Main deck of an indoor robot: it joins chassis, upper frame and electrics, and takes the lifting load. Datum: the body's vertical axis; x left, y backward.

- Below, M6 ends: pillars at (±185, 20) and (±100, 200.5); guide posts at (±149, -174) and (±149, -106), whose feet already fix their pitch. Spring seats, M5, at (±149, -140), 206 N up.
- Above: frame posts, M8, at (±95, ±60). A cover's flat ring, with 12 mm holes round the front guide posts' screw heads, lies outside radius 215. Through it, 8 mm pegs enter at (±196, ±113); the rear pair slides 21 mm back.
- Lifting grips: M5 at (±222, ±80). Each pulls up 440 N at x = ±238. Their bodies hang through the deck beyond x = ±205, 128 mm wide.
- Cable grips: 24 mm holes at (±98, -118) and (-120, 152); 16 mm at (±172.5, -76).
- A light carrier, 24 mm wide, passes the front beyond y = -242.
- M4 screws from above hold the cover at (±79.3, 218), the light carrier's feet at (±24.5, -227) and a rear panel at (±25, 192).
- Sensor leads and cooling air must pass.
- Room: radius 252. Electrical units screw on top.
- 20 a year.

Everything bolts to this deck at one level, so a flat plate is enough: 6061-T6, 6.35 mm, cut by laser to a radius of 249 mm. Small, tapped and countersunk holes are drilled in a jig.

The grips need openings from x = ±204 outward, 130 mm wide. Under the lift the plate bends most at the frame posts: with all the weight hung there, 440 x 143 = 63,000 N mm. About 370 mm of width is left between the holes, or 2,500 mm³, which gives 25 MPa.

The pillar holes are countersunk, because the cover's ring lies over the rear pair. The guide posts get 7 mm holes for M6 screws. Their feet already set the pitch, so their tops must be clamped where they stand, without being forced.

Four 40 mm holes pass air and sensor leads. A 28 mm notch in the front edge clears the light carrier, and slots let the rear pegs slide. The electrical units are held in tapped holes, so none needs a nut underneath.

The model, in OpenSCAD:

```openscad
// Middle plate.

$fn = 96;
eps = 0.01;

PLATE = 6.35;
CLEAR = [[3, 3.4], [4, 4.5], [5, 5.5], [6, 6.6], [8, 9.0]];
SUNK_HEAD = 2.24;  // ISO 10642 head over thread diameter
SIDES = [1, -1];  // the robot's left, then its right

function mirrored(spots) = [for (p = spots) for (s = SIDES) [s * p.x, p.y]];

function grid(width, depth, x = 0, y = 0) =
    [for (j = SIDES) for (i = SIDES) [x + i * width / 2, y + j * depth / 2]];

// Places on a circle, by their angle from the front.
function around(radius, angles) = [for (a = angles) [radius * sin(a), -radius * cos(a)]];

TYRE_W = 32;
WHEEL_X = 195;
AXLE_Y = -140;
BRAKE_PROUD = 13;
BASE_TAIL = 210;
PILLAR_D = 19.05;
SIDE_PILLARS = mirrored([[185, 20]]);
REAR_PILLARS = mirrored([[100, BASE_TAIL - PILLAR_D / 2]]);
PILLAR_AT = concat(SIDE_PILLARS, REAR_PILLARS);
MID_R = 249;
GROMMET_HOLE = 24;
GROMMET_AT = concat(mirrored([[98, -118]]), [[-120, 152]]);
// they hold the brakes' leads off the tyres; the hole passes a lead's plug
BRAKE_GROMMET_AT = mirrored([[WHEEL_X - TYRE_W / 2 - BRAKE_PROUD / 2, -76]]);
BRAKE_GROMMET_HOLE = 16;
// the floor sensors' leads pass them too
AIR_HOLES = mirrored([[102, -164], [150, 100]]);
AIR_HOLE_D = 40;
GUIDE_X = 149;
GUIDE_OFFSET = 34;
GUIDE_AT = mirrored([[GUIDE_X, AXLE_Y - GUIDE_OFFSET], [GUIDE_X, AXLE_Y + GUIDE_OFFSET]]);
GUIDE_TOP_HOLE = 7;
SPRING_AT = mirrored([[GUIDE_X, AXLE_Y]]);
SKIRT_SCREWS = around(232, [160, 200]);
GRIP_HALF = 64;
GRIP_X = 205;
GRIP_SCREWS = grid(444, 160);
LUG_ANGLES = [60, -60, 120, -120];
PEG_R = 226;
PEG_HOLE = 8.8;
PEG_SLIDE = 21;
FRONT_PEGS = around(PEG_R, [LUG_ANGLES[0], LUG_ANGLES[1]]);
REAR_PEGS = around(PEG_R, [LUG_ANGLES[2], LUG_ANGLES[3]]);
POST_X = 95;
POST_Y = 60;
POST_AT = grid(2 * POST_X, 2 * POST_Y);
LIGHT_NOTCH_HALF = 14;
LIGHT_NOTCH_Y = [-253.5, -236];
LIGHT_RAIL_SCREWS = mirrored([[24.5, -227]]);
PANEL_SCREWS = mirrored([[25, 192]]);
DRIVER_AT = [0, -145];
DRIVER_SCREWS = grid(140, 60, DRIVER_AT.x, DRIVER_AT.y);
CONTACTOR_AT = [148, 0];
RELAY_AT = [-165, 0];
FUSE_AT = [-30, 140];
LOGIC_FUSE_AT = [58, 140];
CONTACTOR_SCREWS = [for (s = SIDES) CONTACTOR_AT + [0, s * 28]];
RELAY_SCREWS = [for (s = SIDES) RELAY_AT + [0, s * 56]];
SLOPE_SWITCH_AT = [-45, 104];
SLOPE_SWITCH_HOLES = mirrored([[27, 0]]);
SLOPE_SWITCH_SCREWS = [for (p = SLOPE_SWITCH_HOLES) SLOPE_SWITCH_AT + p];
FUSE_HOLES = mirrored([[34, 0]]);
FUSE_SCREWS = [for (at = [FUSE_AT, LOGIC_FUSE_AT]) for (p = FUSE_HOLES) at + p];
POWER_BOARD_SCREWS = mirrored([[60, 70], [60, 0], [60, -70]]);

MID_M4 = concat(DRIVER_SCREWS, CONTACTOR_SCREWS, RELAY_SCREWS, SLOPE_SWITCH_SCREWS,
                FUSE_SCREWS, PANEL_SCREWS, LIGHT_RAIL_SCREWS, SKIRT_SCREWS);

module rounded_rectangle(width, depth, r) {
    offset(r = r)
        square([width - 2 * r, depth - 2 * r], center = true);
}

module holes(spots, d) {
    for (p = spots)
        translate(p)
            circle(d = d);
}

module countersunk(spots, size) {
    d = lookup(size, CLEAR);
    wide = SUNK_HEAD * size;
    for (p = spots)
        translate(p)
            rotate_extrude()
                polygon([
                    [0, -eps],
                    [d / 2, -eps],
                    [d / 2, PLATE - (wide - d) / 2],
                    [wide / 2 + eps, PLATE + eps],
                    [0, PLATE + eps]
                ]);
}

module peg_slots() {
    for (p = REAR_PEGS)
        hull()
            holes([p, p + [0, PEG_SLIDE]], PEG_HOLE);
}

module outline() {
    difference() {
        circle(MID_R, $fn = 720);
        for (p = mirrored([[GRIP_X - 1 + 40, 0]]))
            translate(p)
                rounded_rectangle(80, 2 * GRIP_HALF + 2, 3);
        translate([0, LIGHT_NOTCH_Y[1] - 20])
            rounded_rectangle(2 * LIGHT_NOTCH_HALF, 40, 3);
    }
}

difference() {
    linear_extrude(PLATE)
        difference() {
            outline();
            holes(AIR_HOLES, AIR_HOLE_D);
            holes(GROMMET_AT, GROMMET_HOLE);
            holes(BRAKE_GROMMET_AT, BRAKE_GROMMET_HOLE);
            holes(POST_AT, lookup(8, CLEAR));
            holes(GUIDE_AT, GUIDE_TOP_HOLE);
            holes(FRONT_PEGS, PEG_HOLE);
            peg_slots();
            holes(GRIP_SCREWS, 5);
            holes(MID_M4, 4);
            holes(POWER_BOARD_SCREWS, 3);
        }
    countersunk(PILLAR_AT, 6);
    countersunk(SPRING_AT, 5);
}
```
